- Job: carry one end of a level shaft where it leaves the body of a flying toy. The shaft spins a light ring at 500 rpm.
- Shaft: nickel-plated aluminium tube, 5.5 mm outside.
- Housing: a round seat of 7.34 mm, split level with the shaft between the body and its lid. Measured from the toy's centre, its outer end is at 31.4 mm.
- Inboard of the seat is a groove from 27.12 to 28.2 mm, 4.7 mm in radius, that can keep the piece from moving along the shaft.
- Load: a ring of 14 g in use; in a crash about 170 N for an instant.
- Greased once at assembly, never again. Indoor dust.
- It is slid onto the shaft before the shaft is lowered into the body.
- Two per toy, so 200,000 a year.

Surface speed is only π x 5.5 mm x 500 / 60 = 0.14 m/s, so a plain plastic bearing is enough. Acetal slides well on plated metal and holds its size when damp, and at this number moulding is the cheap way to make it.

The bore is 5.7 mm. That 0.2 mm of play covers shrinkage and a split housing that may squeeze a little. Outside it is 7.3 mm, leaving a 0.8 mm wall. A flange 9.2 mm across and 0.85 mm thick drops into the groove, so the housing traps the bush with no other fixing.

It is 3.9 mm long and ends 0.3 mm inside the housing's face. Allowing for the lead-ins at both ends of the bore, about 2.8 mm carries load, and a crash gives 170 / (5.5 x 2.8) = 11 MPa, which acetal bears easily.

The model, in CadQuery:

```python
"""Bush. The shaft runs along z; z = 0 is the flange's inboard face, 27.2 mm from the toy's centre, and +z points outward."""

import cadquery as cq

SLEEVE_D = 5.5
BUSH_L = 3.9
BUSH_D = 7.3
BUSH_FLANGE_D = 9.2
BUSH_FLANGE_T = 0.85
RUN_PLAY = 0.2

bore = (SLEEVE_D + RUN_PLAY) / 2

result = (
    cq.Workplane("XZ")
    .polyline([
        (bore + 0.3, 0),
        (BUSH_FLANGE_D / 2, 0),
        (BUSH_FLANGE_D / 2, BUSH_FLANGE_T),
        (BUSH_D / 2, BUSH_FLANGE_T),
        (BUSH_D / 2, BUSH_L - 0.2),
        (BUSH_D / 2 - 0.1, BUSH_L),
        (bore + 0.05, BUSH_L),
        (bore, BUSH_L - 0.8),
        (bore, 0.3),
    ])
    .close()
    .revolve(360, (0, 0, 0), (0, 1, 0))
)
```
